Square and rectangular steel tubes slide inside larger ones on a drilling rig, in its outriggers and under its lifting cabin. Small bearing pieces between them carry the load. The nominal gap between the tubes is 12.5 mm on each side, but rolled tubes vary. Each piece sits in a 30 mm hole in the inner tube, whose wall is at least 12.5 mm thick.

On the outrigger two sit side by side, centres 78 mm apart, on a flat only 150 mm wide. With the jack pressing 160 kN on the floor, such a pair carries 492 kN; sliding happens with the jack up. The surfaces are greased and muddy. Output is 1,440 pieces a year.

I want one piece for all places, held without screws. It is a turned disc of phosphor bronze with a spigot on its back. The spigot is 29.6 mm across and 7 mm long, so it drops into the 30 mm hole and stays within the wall. Once the tubes are together, the piece cannot get out.

The disc is 70 mm across, nearly the most that fits: two of them cover 148 of the 150 mm flat and keep 8 mm between them. Each takes 246 kN on 3,848 mm², which is 64 MPa. Its back bears only on the ring round the 30 mm hole, 3,142 mm², which makes 78 MPa there. Greased bronze bears that standing still.

The disc is supplied 17 mm thick. Because tubes vary, the fitter measures them and faces each disc to the measured gap less 0.4 mm, which stays as play on each side. At the nominal gap that takes off 4.9 mm and leaves 12.1 mm; a plain flat disc makes that a few minutes' work on the lathe.

Facing only takes metal off, so the disc has to start thick enough for the widest gap. The outrigger is a 300 mm tube in a 350 mm one. With each 1% off its size and the outer wall 10% thin, the gap reaches 17 mm, and a disc supplied at 12.1 mm would leave 4.9 mm of play.

The part in build123d (millimetres):

```python
"""Guide plug. The outriggers and the cabin columns slide on these, greased; at assembly they are faced to suit the tubes as measured"""

from build123d import *

GUIDE_PLUG = (70, 17)  # as supplied, for the widest gap; faced to the measured gap less 0.4, which is 12.1 at the nominal gap
GUIDE_SPIGOT = 30


def holes(diameter, *places, mode=Mode.SUBTRACT):
    with Locations(*(places or [(0, 0)])):
        Circle(diameter / 2, mode=mode)


def discs(diameter, *places):
    holes(diameter, *places, mode=Mode.ADD)


with BuildPart() as p:
    with BuildSketch():
        discs(GUIDE_PLUG[0])
    extrude(amount=GUIDE_PLUG[1])
    with BuildSketch():
        discs(GUIDE_SPIGOT - 0.4)
    extrude(amount=-7)

result = p.part
```
